Under the floor of a parcel compartment lies the robot's electronics bay. We reach it through an opening in that floor, 342 x 128 mm with 10 mm corners, and need a lid for it; one per robot, 30 a year.

The floor is 2 mm aluminium sheet, with M5 rivet nuts for the lid's screws; their heads stand 1 mm above it, and the lid rests on them. There isn't much room round the opening: a wall stands 24 mm from one long edge, and another 28 mm from one short edge. The lid is also the compartment's floor, so parcels slide over it and get dropped on it. Reckon with 600 N in the middle. Wet parcels drip, and nothing may reach the electronics. Service staff take it off a few times a year, working through the compartment's door.

A flat plate is best here: its edge stands only 4 mm above the floor, and it lifts straight out. I cut it by laser from 3 mm 5052 and powder-coat it.

It overlaps the opening by 20 mm all round, which makes it 382 x 168 mm and leaves 4 mm to the nearer wall. That overlap gives a foam ring room on both sides of the screws.

Eight 6 mm holes for M5 screws lie 11 mm outside the opening, four along each long side. They are about 121 mm apart, close enough to keep the foam pressed.

Under each screw's head goes a stainless washer with an EPDM face, 14 mm across. Without it, water can creep under the head, through the hole and down the rivet nut into the bay, where the foam ring can't stop it. The washer covers 4 mm of lid all round the hole and stays 2 mm inside the lid's edge. It is up to 3 mm thick, so I use M5 x 20 screws: they still reach 13 mm below the floor's upper face, and the rivet nut's thread ends at 12 mm. The washers must go back on with the screws after each service.

The plate spans 150 mm between the screw rows. With 600 N in the middle, spread over about 150 mm of its length, the moment is 22.5 N m and the stress 22,500 / 225 = 100 MPa. This sheet yields at about 190 MPa. At 2 mm it would reach 225 MPa and stay dented.

CAD program (CadQuery, mm):

```python
"""Bay lid. Two lids in the floors of the lowest right compartments open the bay from above; every unit comes out by the wider one.

x counts from the robot's middle and y from the locker's front wall, so this lid's middle lies at (-49, 544); z = 0 is its underside.
"""

import cadquery as cq

PORT_T = 3
BAY_LIDS, LID_X, LID_L, LID_LAP, LID_SCREW = {"Front bay lid": (396, 68), "Bay lid": (544, 128)}, -49, 342, 20, 11  # middle and width of each opening

piece = "Bay lid"
t = PORT_T
hole = 6  # sealed by a washer with an EPDM face, 14 across, under each screw's head

y, width = BAY_LIDS[piece]
plate = (
    cq.Workplane("XY", origin=(LID_X, y, 0))
    .rect(LID_L + 2 * LID_LAP, width + 2 * LID_LAP)
    .extrude(t)
    .edges("|Z")
    .fillet(9)
    .faces(">Z")
    .workplane()
    .rarray((LID_L + 2 * LID_SCREW) / 3, width + 2 * LID_SCREW, 4, 2)
    .hole(hole)
)

result = plate
```
